Each column of an overhead gantry robot needs a base between its levelling foot and a concrete floor; 48 are needed a year. The foot above is a plate of 1320 x 490 mm, held 80 mm clear on ten M24 studs, which stand in two rows 390 mm apart at a pitch of 290 mm, and four M24 jack screws press down between those studs; the floor takes bonded M16 anchors, whose 18 mm holes can only be drilled once the column stands and the frame is square. The foot brings up to 20 kN down and, when a carriage hits its end stop, a rocking moment of 20 kN m across the stud rows, indoors in a dusty welding cell. The base's middle lies 35 mm further out from the robot's middle than the foot's.

The studs need threads and the anchors need access beside a foot that is already in place. A 25 mm S235 plate does both: it is cut by laser, drilled for the anchors and tapped M24 right through, about one diameter of thread.

The anchor rows are 600 mm apart. That puts each anchor 55 mm outside the foot's edge, so a drill passes upright. Holes of 20 mm let the 18 mm masonry drill through, and the plate is its own template.

Rocking lifts one stud row and presses the other onto the floor beneath it. The anchors beyond the lifted row pull 300 + 195 = 495 mm from there, which gives 20 / 0.495 = 40 kN on a row of five, about 8 kN each. Their lever to the stud row is 105 mm. Across the plate, less five stud holes, that bends it to 40,000 x 105 / 142,000 = 30 MPa. The outline of 1480 x 660 mm leaves 30 mm beyond the anchor rows.

CAD program (FreeCAD, mm):

```python
"""Floor plate, about its own middle. +X points outward, and the foot's middle lies at X = -35."""

import FreeCAD as App
import Part
from FreeCAD import Vector


def grid(pitch_x, pitch_y, count_x=2, count_y=2):
    return [((i - (count_x - 1) / 2) * pitch_x, (j - (count_y - 1) / 2) * pitch_y) for i in range(count_x) for j in range(count_y)]


FLOOR_PLATE, FLOOR_SHIFT = (1480, 660, 25), 35
ANCHORS = grid(325, 600, 5, 2)
ANCHOR_HOLE = 20  # the 18 mm masonry drill of a bonded M16 anchor goes through the plate
FOOT_ROWS = 390
STUDS = grid(290, FOOT_ROWS, 5, 2)
FLOOR_STUDS = [(x - FLOOR_SHIFT, y) for x, y in STUDS]


def blank(plate, corner=5):
    """A plate with rounded corners; plates lie about their middle plane."""
    x, y, t = plate
    box = Part.makeBox(x, y, t, Vector(-x / 2, -y / 2, -t / 2))
    upright = [e for e in box.Edges if e.BoundBox.ZLength > t / 2]
    return box.makeFillet(corner, upright)


def holes(d, points, t):
    return [Part.makeCylinder(d / 2, t + 2, Vector(x, y, -t / 2 - 1)) for x, y in points]


thickness = FLOOR_PLATE[2]
part = blank(FLOOR_PLATE)
part = part.cut(holes(ANCHOR_HOLE, ANCHORS, thickness))
part = part.cut(holes(24, FLOOR_STUDS, thickness))

result = part
Part.show(result)
```
